This white cover closes the end of a robot arm's wrist joint, over its electronics, and keeps out splashed milk and wiping water.

Take the housing's top face as datum. The housing has a recess there, 75.4 mm across and 3.35 mm deep. A 2 mm foam gasket lies on the recess floor; it seals when squeezed to 1.35 mm and is ruined if crushed much further. An orange ring, 2.5 mm high with a 63.4 mm opening, is screwed down on the top face and holds the cover. Its four M2 screws stand on a 70.4 mm circle, 90° apart, and pass through the cover into the housing.

The cover should end level with the ring. It carries no load but the screws' and a cleaner's hand. Quantity: 6,000 a year.

At 6,000 a year a white part with a clean face is moulded, in PC-ABS, and needs no paint. It is a shallow dish with walls of about 2 mm throughout, to avoid sink marks.

The 75 mm rim lies in the recess with its top level with the housing, so the ring clamps it. The crown rises 2.5 mm through the ring's opening, with at least 0.2 mm of play a side and a slight draft.

The screws must not decide how far the foam is squeezed. Four bosses, 4.2 mm across and 1.35 mm high, therefore stand on the recess floor round the screws and stop the rim at the right gap. Their holes are 2.2 mm.

The gate is at the rim's edge, which the ring hides. Only 0.2 mm is free between rim and recess, so a flat 0.6 mm deep makes room for the gate's vestige.

The model, in FreeCAD:

```python
"""Wrist cover. Z runs outward from the joint's seam: the housing's top face is at Z = 97.5, and the crown ends at Z = 100."""

import math
import FreeCAD as App
import Part
from FreeCAD import Vector

CAP_RING_T, COVER_T, CAP_LIP = 2.5, 2, 1.3
GASKET_GAP = 1.35
CAP_ANGLES = (45, 135, 225, 315)

d, length = 78, 100
cap_ring_r, cap_bolt_r, cap_screw = 31.7, 35.2, (2, 10)
cover_boss = 4.2
gate_flat, gate_angle = 0.6, 0

housing_top = length - CAP_RING_T
cover_z = housing_top - COVER_T
gasket_z = cover_z - GASKET_GAP


def polar(r, angle):
    return r * math.cos(math.radians(angle)), r * math.sin(math.radians(angle))


def spots(r, angles):
    return [polar(r, angle) for angle in angles]


def chamfered(outline):
    """The corners (r, z) of a closed outline; a third number breaks that corner."""
    corners = []
    for before, corner, after in zip([outline[-1], *outline], outline, [*outline[1:], outline[0]]):
        if len(corner) == 2:
            corners.append(corner)
            continue
        for other in (before, after):
            share = corner[2] / math.dist(corner[:2], other[:2])
            corners.append((corner[0] + (other[0] - corner[0]) * share, corner[1] + (other[1] - corner[1]) * share))
    return corners


def turned(outline):
    points = [Vector(r, 0, z) for r, z in chamfered(outline)]
    section = Part.Face(Part.makePolygon(points + points[:1]))
    return section.revolve(Vector(0, 0, 0), Vector(0, 0, 1), 360)


def cylinders(centres, d, bottom, top):
    return [Part.makeCylinder(d / 2, top - bottom, Vector(x, y, bottom)) for x, y in centres]


rim, crown = d / 2 - CAP_LIP - 0.2, cap_ring_r - 0.2
screws = spots(cap_bolt_r, [angle - gate_angle for angle in CAP_ANGLES])

piece = turned([(0, length - COVER_T), (crown - COVER_T - 0.2, length - COVER_T), (crown - COVER_T, cover_z), (rim, cover_z),
                (rim, housing_top), (crown, housing_top), (crown - 0.1, length, 0.4), (0, length)])
piece = piece.multiFuse(cylinders(screws, cover_boss, gasket_z, cover_z)).removeSplitter()
piece = piece.cut(cylinders(screws, cap_screw[0] + 0.2, gasket_z, housing_top))
# a flat keeps the gate's vestige off the housing
piece = piece.cut(Part.makeBox(2 * gate_flat, d, COVER_T, Vector(rim - gate_flat, -d / 2, cover_z)))

result = piece
Part.show(result)
```
